A drone's landing gear is made of aluminium tubes. Where a leg meets its skid, two half shells clamp both tubes from opposite sides. This is one of the halves; 40,000 a year.

Datum: where the tubes' axes cross.

- Skid: 22.2 mm in diameter, runs on past both sides.
- Leg: 19.05 mm in diameter with a 1.2 mm wall, 82.3° from the skid's axis; it ends 13 mm from the skid's axis.
- M4 bolts pass through shells and tubes, square to the plane of the two axes: one at the crossing, one 33 mm up the leg.
- A hard landing puts 220 N along the leg.
- The skid's axis is 16 mm above the ground, and the joint must not touch it.
- A bent tube must be replaceable in the field with hand tools.
- Mud, water and chemicals.

The joint must hold two plain tubes and come apart again. Welding would rule out field repair, so I clamp them. The shell is moulded in glass-filled nylon, which does not corrode against the aluminium.

The parting face lies in the plane of the tubes' axes. Each trough is then just under half a round and draws straight out of the mould. The face stops 0.25 mm short of that plane, so the bolts squeeze the tubes before the halves can meet.

The shell is 40 mm long on the skid and reaches 46 mm up the leg. The wall is 3.4 mm at the skid, so the joint's underside stays about 1.5 mm off the ground. It is 3.2 mm on the leg.

Flat 9.5 mm bosses seat the bolts, with 4.3 mm holes. The bolts also pin the tubes: at 220 N an M4 bolt bears on the shell's own walls and the leg lightly, and the leg cannot slip if the clamping relaxes.

The part in build123d (millimetres):

```python
"""Skid tee A."""

import math
from functools import cache
from build123d import *

DRAFT = 1.0
DECK_Z = 491.5
BOLT_Y = 167.5
LEG_D = 19.05
SKID_D = 22.225
TEE_WALL = 3.4
LEG_TOP = (82, BOLT_Y, DECK_Z)
LEG_FOOT = (147, 250, 16)
TEE_HALF = 20
TEE_BRANCH = 46
TEE_CROSS = 33
TEE_GAP = 0.25


def tan(degrees):
    return math.tan(math.radians(degrees))


def box_plan(x0, x1, y0, y1):
    return [(x0, y0), (x1, y0), (x1, y1), (x0, y1)]


def outline(points, r=0.0, inset=0.0, z=0.0):
    """A face from corners (x, y) or (x, y, radius), moved in by inset."""
    corners = [Vector(p[0], p[1], z) for p in points]
    turn = math.copysign(1, sum(a.X * b.Y - b.X * a.Y for a, b in zip(corners, corners[1:] + corners[:1])))
    bends = []
    for k, p in enumerate(corners):
        into, away = (p - corners[k - 1]).normalized(), (corners[(k + 1) % len(corners)] - p).normalized()
        sweep = math.atan2(into.cross(away).Z, into.dot(away))
        p += Vector(-(into + away).Y, (into + away).X) * (turn * inset / (1 + into.dot(away)))
        radius = points[k][2] if len(points[k]) > 2 else r
        radius = radius and max(radius - inset * turn * math.copysign(1, sweep), 0.3)
        reach = radius * math.tan(abs(sweep) / 2)
        bends.append((p - into * reach, p + (away - into).normalized() * (radius / math.cos(sweep / 2) - radius), p + away * reach) if radius else (p, None, p))
    edges = []
    for (start, middle, end), following in zip(bends, bends[1:] + bends[:1]):
        if middle is not None:
            edges.append(Edge.make_three_point_arc(start, middle, end))
        if (following[0] - end).length > 1e-5:
            edges.append(Edge.make_line(end, following[0]))
    return Face(Wire(edges))


def tiers(levels, r=0.0, inset=0.0):
    """A solid through levels (z, plan) or (z, plan, inset)."""
    body = Solid.make_loft([outline(level[1], r, inset + sum(level[2:]), level[0]).outer_wire() for level in levels], ruled=True)
    flat = lambda face: face.geom_type == GeomType.BSPLINE and face.is_planar
    return Solid(Shell([Face(Wire.make_polygon([e @ 0 for e in face.outer_wire().order_edges()])) if flat(face) else face for face in body.faces()]))


def prism(plan, z0, z1, r=0.0, draft=DRAFT, inset=0.0):
    """A plan carried from z0 to z1, narrowing by its draft."""
    if not draft:
        return Solid.extrude(outline(plan, r, inset, z0), (0, 0, z1 - z0))
    return tiers([(z0, plan), (z1, plan, abs(z1 - z0) * tan(draft))], r, inset)


def rod(a, b, d, d_end=None):
    a, b = Vector(a), Vector(b)
    axis, length = Plane(a, z_dir=b - a), (b - a).length
    return Solid.make_cylinder(d / 2, length, axis) if d_end in (None, d) else Solid.make_cone(d / 2, d_end / 2, length, axis)


def bosses(spots, d, z0, z1, draft=DRAFT, on=Plane.XY, mode=Mode.ADD):
    add([on * rod((x, y, z0), (x, y, z1), d, d - 2 * abs(z1 - z0) * tan(draft)) for x, y in spots], mode=mode)


def holes(spots, d, z0, z1, draft=0.0, on=Plane.XY):
    bosses(spots, d, z0, z1, draft, on, Mode.SUBTRACT)


def point(frame, x, y=0.0, z=0.0):
    return tuple((frame * Pos(x, y, z)).position)


def way(frame, x, y=0.0, z=0.0):
    return tuple(((frame * Pos(x, y, z)).position - frame.position).normalized())


def spots_on(frame, spots):
    return [point(frame, x, y)[:2] for x, y in spots]


def leg_frame(sx, sy):
    top, foot = (Vector(sx * p[0], sy * p[1], p[2]) for p in (LEG_TOP, LEG_FOOT))
    up = (top - foot).normalized()
    return Location(Plane(top, Vector(1, 0, 0) - up * up.X, up))


LEG_UP = way(leg_frame(1, 1), 0, 0, 1)
SKID_TEE = (SKID_D, LEG_D, math.degrees(math.acos(-LEG_UP[0])))


def tee_troughs(run_d, branch_d, angle):
    return [rod((-2 * TEE_HALF, 0, 0), (2 * TEE_HALF, 0, 0), run_d), Rot(0, 0, angle) * rod((0, 0, 0), (2 * TEE_BRANCH, 0, 0), branch_d)]


def tee_sizes(tee, half):
    """The two shells of a tee are mirror images."""
    return (*tee[:2], tee[2] if half == "A" else 180 - tee[2])


@cache
def make_tee_shell(run_d, branch_d, angle):
    turn = Rot(0, 0, angle)
    with BuildPart() as tee:
        for frame, span, d in ((Location(), (-TEE_HALF, TEE_HALF), run_d + 2 * TEE_WALL), (turn, (0, TEE_BRANCH), branch_d + 2 * TEE_WALL - 0.4)):
            add(frame * (rod((span[0], 0, 0), (span[1], 0, 0), d) & prism(box_plan(*span, -d, d), TEE_GAP, d)))
        bosses([(0, 0)], 10, TEE_GAP, run_d / 2 + TEE_WALL + 0.3)
        bosses(spots_on(turn, [(TEE_CROSS, 0)]), 10, TEE_GAP, branch_d / 2 + TEE_WALL + 0.1)
        add(tee_troughs(run_d, branch_d, angle), mode=Mode.SUBTRACT)
        holes([(0, 0), *spots_on(turn, [(TEE_CROSS, 0)])], 4.3, 0, 20)
    return tee.part


result = make_tee_shell(*tee_sizes(SKID_TEE, 'A'))
```
